- Links a motor-driven crank to the lever that lifts a 1000 kg shelf.
- Datum: the crank's axis. The crank pin circles it at 30 mm.
- The lever's pin must be at 118.5 across, 51.9 up when lowered, and at 181.5 across, 51.9 up when raised. The crank should stop close to dead centre at both ends, so that little torque is needed to hold.
- Both pins are 20 mm, of quenched and tempered 42CrMo4, with 14.7 mm of free length for the rod.
- Force: a push of up to 11.3 kN in work, 16.5 kN for design.
- Slow swinging, dusty air, no greasing.
- 2,000 a year.

The length follows from the two end positions. The lever's pin is 129.4 mm from the crank's axis when lowered and 188.8 when raised. A rod of 159 reaches from 129 to 189 with a 30 mm throw, so it just covers both.

It is a flat bar, laser-cut from 12 mm S355 plate and faced to 11, because rolled plate is too uneven for the side play. Both eyes are reamed in one set-up, which keeps them parallel and at their distance.

- The 38 mm eyes are reamed to 24 for flanged bronze bushes, which need no grease. With the 2 mm flange an eye takes 13 mm of the pin, at 11,300 / (20 × 13) = 43 MPa.
- The shank is 26 wide: 16,500 / (26 × 11) = 58 MPa. Euler's load for buckling sideways is about 236 kN, so it would yield first, at about 100 kN.
- 20 mm radii lead from shank to eyes.

The model, in CadQuery:

```python
"""Crank rod. The origin is on the crank pin's axis, not the crank's; the lever's pin lies on +x, and the rod's thickness runs along z."""

import cadquery as cq

CRANK_ROD = 159
EYE_D = 38
BUSH_D = 24
ROD_T = 11


def rod(length, shank):
    pins = [(0, 0), (length, 0)]
    eyes = cq.Workplane("XY").pushPoints(pins).circle(EYE_D / 2).extrude(ROD_T)
    return (
        cq.Workplane("XY")
        .box(length, shank, ROD_T, centered=(False, True, False))
        .union(eyes)
        .edges("|Z")
        .filter(lambda e: abs(e.Center().y) > 1)
        .fillet(20)
        .faces(">Z")
        .workplane(origin=(0, 0, ROD_T))
        .pushPoints(pins)
        .hole(BUSH_D)
    )


CON_ROD = (CRANK_ROD, 26)

result = rod(*CON_ROD)
```
